On the back of our rack battery module is an opening through which two 40 A fuses are changed. It needs a lid that keeps fingers off the 48 V parts and comes off only with a screwdriver.

Take the point midway between the rear panel's two M3 threads as datum, x across and z up, in mm. The threads are at x ±43, z 0. The opening runs from x -36 to 36 and from z -15 to 33. Four flush standoff heads at x ±47, z ±31 should be hidden too, to keep the back tidy.

The panel is flat here. Free room ends at a socket flange at x -83, at vent slots at x 76, and at the case's edges, z -42 and 43.5.

It's used indoors at 0 to 40 °C and carries no load beyond a hand or a cable pushed against it. We need 4,000 a year.

A flat plate is enough, since the panel around the opening is flat and nothing loads the lid. It is 0.9 mm steel DC01. At 4,000 a year a small compound die is worth having: it pierces both holes and blanks the outline in one stroke. The piece is then tumbled to take off the burr, and powder coated.

The outline is 104 x 72 mm with 3 mm corners. That laps the opening by 16 mm at each side, 21 mm below and 3 mm above, and it also hides the four standoff heads.

The opening lies 9 mm above the line of the screws, but the plate is symmetrical about that line. It therefore covers the opening whichever way up it is fitted.

The two holes are 3.4 mm, which gives the M3 screws 0.4 mm of play. Their edges stay 5.3 mm outside the opening, so the screw heads clamp on sheet that is backed by the panel.

The model, in build123d:

```python
"""Fuse cover, lying flat. The origin is midway between the holes, on the face that meets the panel; y runs down the panel and z out from it."""

from build123d import *

T, THIN = 1.21, 0.91  # 18 and 20 gauge sheet; the cover is of the thinner
FUSE_BOARD = (104, 72)
FUSE_COVER_X = 43


def holes(places, d, depth=T):
    with Locations(*places):
        Cylinder(d / 2, 2 * depth, mode=Mode.SUBTRACT)


size = FUSE_BOARD
t = THIN
points = [(-FUSE_COVER_X, 0), (FUSE_COVER_X, 0)]
d = 3.4
r = 3
align = Align.CENTER

with BuildPart() as p:
    with BuildSketch():
        RectangleRounded(*size, r, align=align)
    extrude(amount=t)
    if points:
        holes(points, d, t)

result = p.part
```
